Our little drawing robot needs hands: open, spanner-like claws at the three corners of its body, purely for looks. They grip nothing.

Take the closed end of the corner's notch as datum. The notch is 4.25 mm wide, 6.5 mm deep and open outwards, in a body plate of 3 mm MDF. Only 3.2 mm of board lies behind it, so nothing may be wedged in. The hand rises outwards at 13°. Pupils set that angle on a flat table with a 6 mm packer, 26 mm out from the datum, so there must be something there to rest on.

Children will lean on it: allow 2 N downwards at the outer end. It is used indoors and painted by the pupils. Nothing limits its size beyond the corner, but keep it within 45 mm of the datum for storage. We need 3,000 a year, at next to no cost.

A flat hand with no working surfaces can be laser-cut from 3 mm MDF, the same board as the body, so both take paint alike.

The tang is 4.1 mm wide, which leaves 0.15 mm in the notch for wood glue and puts no wedging load on the thin web. Its root corners are chamfered 0.4 mm to find the notch. It is 7 mm long, so the hand starts to widen just outside the plate.

From there it spreads to 25 mm across the knuckles and ends 39 mm from the root. The jaws open about 13 mm, and both rest on the packer at 26 mm. Tips and throat are rounded to 1 mm.

The wrist is the weak section: 2 N × 33 mm on 4.1 × 3 mm gives 11 MPa, against about 23 MPa for the board. The glue joint has less in hand and should be tested.

The model, in CadQuery:

```python
"""Claw."""

import cadquery as cq

SHEET = 3  # MDF
NOTCH_W = 4.25
TANG_W = NOTCH_W - 0.15  # room for the glue
TANG_L = 7
TANG_LEAD_IN = 0.4
CLAW_HEEL = 13.5, 10.5  # these: along the claw from its root, and out from its middle
CLAW_KNUCKLE = 24.5, 12.5
CLAW_TIP = 45.5, 6
CLAW_JAW = 25.5, 6.5
CLAW_THROAT = 18.5
CLAW_ROUND = 1  # tips and throat

half = [(0, TANG_W / 2), (TANG_L, TANG_W / 2), CLAW_HEEL, CLAW_KNUCKLE, CLAW_TIP, CLAW_JAW]
claw = (
    cq.Workplane("XY")
    .polyline([(x, -y) for x, y in half] + [(CLAW_THROAT, 0)] + half[::-1])
    .close()
    .extrude(SHEET)
    .edges("|Z")
    .filter(lambda e: e.Center().x > CLAW_TIP[0] - 0.01 or abs(e.Center().y) < 0.01)
    .fillet(CLAW_ROUND)
    .edges("|Z and <X")
    .chamfer(TANG_LEAD_IN)
)

result = claw
```
